We need the rear outer wall of a round cleaning robot, which lets out the fan's air. Measure from the robot's centre axis at floor level, with angles from the front.

The panel fills 128° to 232° between two fixed side walls of outer radius 165, which run from z 21.5 to a crest at z 78. Their ends lean 0.55° away from the seams as they rise. Below, it stands on the chassis rim at z 21.5, round a lip of outer radius 162.8 that rises to z 24. Two tapping screws 2.6 x 8 come up at radius 157, at 140° and 220°, through 2 mm of the chassis posts, with seats at z 26 in cups 6.1 mm wide and 1 mm deep. Above, it meets a deck of radius 151.5, z 71 to 73. A lid of the same radius lies over the deck, ends at that joint and is opened by a finger at the rear against a 4.5 N magnet. The deck holds the inner part of the finger's recess, from radius 143, with a floor at z 67 that is 34 mm wide.

The exhaust leaves a duct between x −81 and −48, up to z 48, 3 to 5 mm inside the wall. Indoor use; 150,000 a year.

The panel continues the side walls' section, 2 mm thick, so the seams at 128° run flush. The panel widens upward by 0.55° at each end, parallel to the side walls' ends, which keeps the seam at 0.2 mm all the way up. Ends that narrowed upward would open it to 1.3 mm at the crest. The mould's lower half forms these ends, so they still draw freely. ABS suits a visible moulding with no load beyond a finger and two screws.

Twenty vents, each 4 x 17 mm, form a row 156 mm wide. Four lie straight before the exhaust; the others let out air that spreads behind the wall. All are cut parallel to the fore-and-aft axis, although the wall curves, so a single slide forms them.

Two columns take the screws. Each is a 5 mm post tied to the wall by a 1.2 mm rib, both measured at the foot. Draft widens them to 5.8 and 2.0 mm under the rim, and the post is solid above z 36, so sink marks will show on rim and wall. No cure lies within the brief, because seats at z 26 make the columns 45 mm long. Chassis posts 34 mm higher, with seats at z 60, would allow columns of 11.5 mm, cored all the way, so that the rim over them stays about 2 mm thick, and 1 mm ribs that end at 1.2 mm, 60% of the wall. Even then the post's own wall of 1.5 mm may leave a faint mark on the rim. The lead engineer must choose between the marks and higher posts before either mould is cut, since panel and chassis can only change together. Until then the panel fits the seats at z 26.

The inner edge stops 0.3 mm from the deck. A dished recess in the rim, 34 mm wide at its bottom, takes the finger under the lid, with its own 1.8 mm backing so that the inside stays closed.

The part in CadQuery (millimetres):

```python
"""Rear panel."""

import math
import cadquery as cq

WALL = 2
STEEP = 0.6  # draft of tall walls
PILOT = 2.1
BODY_R = 165
TOP_Z = 78
HEM_Z = 21.5  # lower edge of the side wall
DECK_R, DECK_Z = 151.5, 73
SEAM = 128
PANEL_R, PANEL_ANGLES, PANEL_SEAT_Z = 157, (140, 220), 26
VENT_PITCH, VENT_COUNT, VENT_W, VENT_Z = 8, 20, 4, (29, 46)
VENT_CLOSED = 9  # this place in the row has no slot
SCOOP_X, SCOOP_R, SCOOP_Z = 17, 143, 67  # it reaches in under the lid


def sin(a):
    return math.sin(math.radians(a))


def cos(a):
    return math.cos(math.radians(a))


def tan(a):
    return math.tan(math.radians(a))


def bearing(r, a):
    """The point at radius r, a degrees from the front toward the left."""
    return r * sin(a), -r * cos(a)


def skin_r(z):
    """Radius of the side wall at that height."""
    return BODY_R - (z - HEM_Z) * tan(STEEP)


def turned(profile, a0, a1):
    """A profile of (radius, height) revolved about z between two bearings."""
    return profile.revolve(a1 - a0, (0, 0, 0), (0, 1, 0)).rotate((0, 0, 0), (0, 0, 1), a0 - 90)


PANEL_SCREWS = [bearing(PANEL_R, a) for a in PANEL_ANGLES]


def rim(wall, inner_r):
    """Section of the side wall with its crest and the dish inside it."""
    return (
        cq.Workplane("XZ")
        .moveTo(BODY_R, HEM_Z)
        .lineTo(skin_r(TOP_Z - 0.8), TOP_Z - 0.8)
        .threePointArc((164.17, TOP_Z - 0.23), (163.6, TOP_Z))
        .lineTo(163, TOP_Z)
        .threePointArc((159.5, 74.5), (154.5, DECK_Z))
        .lineTo(inner_r, DECK_Z)
        .lineTo(inner_r, DECK_Z - WALL)
        .lineTo(155, DECK_Z - WALL)
        .lineTo(158.5, 71.9)
        .lineTo(skin_r(74) - wall, 74)
        .lineTo(BODY_R - wall, HEM_Z)
        .close()
    )


def rim_room(wall=WALL):
    """All that lies under and inside the middle of the rim's section."""
    section = [
        (0, HEM_Z - 1),
        (skin_r(HEM_Z - 1) - wall + 0.7, HEM_Z - 1),
        (skin_r(75) - wall + 0.7, 75),
        (159.5, 73.4),
        (154.5, DECK_Z - 1),
        (0, DECK_Z - 1),
    ]
    return cq.Workplane("XZ").polyline(section).close().revolve(360, (0, 0, 0), (0, 1, 0))


def arc_zone(a0, a1):
    """Gives the panel's ends their draft; they widen upward, parallel to the side walls' ends."""
    return (
        cq.Workplane("XY", origin=(0, 0, HEM_Z))
        .polyline([(0, 0), bearing(300, a0), bearing(300, a1)])
        .close()
        .extrude(TOP_Z + 1 - HEM_Z, taper=-0.55)
    )


def flare(half, low):
    """A block along y that widens from the half width at its lower side to the top."""
    return (
        cq.Workplane("XZ", origin=(0, 170, 0))
        .polyline([(-half, low), (half, low), (half + 7, TOP_Z + 1), (-half - 7, TOP_Z + 1)])
        .close()
        .extrude(40)
    )


def scoop():
    """Room for a finger under the lid's rear edge."""
    section = (
        cq.Workplane("XZ")
        .moveTo(SCOOP_R, SCOOP_Z)
        .lineTo(159.6, SCOOP_Z)
        .threePointArc((161.7, SCOOP_Z + 0.9), (162.6, SCOOP_Z + 3))
        .lineTo(163, TOP_Z + 0.1)
        .lineTo(SCOOP_R - 1, TOP_Z + 0.1)
        .close()
    )
    return turned(section, 165, 195).intersect(flare(SCOOP_X, SCOOP_Z))


def vents():
    places = [((k - (VENT_COUNT - 1) / 2) * VENT_PITCH, 0) for k in range(VENT_COUNT) if k != VENT_CLOSED]
    return (
        cq.Workplane("XZ", origin=(0, 170, sum(VENT_Z) / 2))
        .pushPoints(places)
        .rect(VENT_W, VENT_Z[1] - VENT_Z[0])
        .extrude(40)
        .edges("|Y")
        .fillet(1)
    )


panel = turned(rim(WALL, DECK_R + 0.3), SEAM - 2, 362 - SEAM).intersect(arc_zone(SEAM + 0.03, 359.97 - SEAM))

# columns with their ribs
height = TOP_Z - PANEL_SEAT_Z
column = cq.Workplane(
    obj=cq.Solid.makeCone(2.5, 2.5 + height * tan(0.5), height, cq.Vector(0, -PANEL_R, PANEL_SEAT_Z))
)
rib = (
    cq.Workplane("XY", origin=(0, -(164 + PANEL_R) / 2, PANEL_SEAT_Z + 2))
    .rect(1.2, 164 - PANEL_R)
    .extrude(height - 2, taper=-0.5)
)
column = column.union(rib).intersect(rim_room())
for a in PANEL_ANGLES:
    panel = panel.union(column.rotate((0, 0, 0), (0, 0, 1), a))

panel = panel.cut(
    cq.Workplane("XY", origin=(0, 0, PANEL_SEAT_Z)).pushPoints(PANEL_SCREWS).circle(PILOT / 2).extrude(10)
)
for x, y in PANEL_SCREWS:  # a chamfer at the mouth of each hole
    panel = panel.cut(
        cq.Workplane(obj=cq.Solid.makeCone(PILOT / 2 + 0.3, PILOT / 2 - 0.2, 0.5, cq.Vector(x, y, PANEL_SEAT_Z)))
    )
panel = panel.cut(vents())

low, half = SCOOP_Z - 1.8, SCOOP_X + 1.8
backing = turned(
    cq.Workplane("XZ")
    .polyline([(DECK_R + 0.4, low), (163.5, low), (163.5, 75), (159.5, 73.4), (DECK_R + 0.3, DECK_Z - 1)])
    .close(),
    165,
    195,
)
panel = panel.union(backing.intersect(flare(half, low))).cut(scoop())

result = panel
```
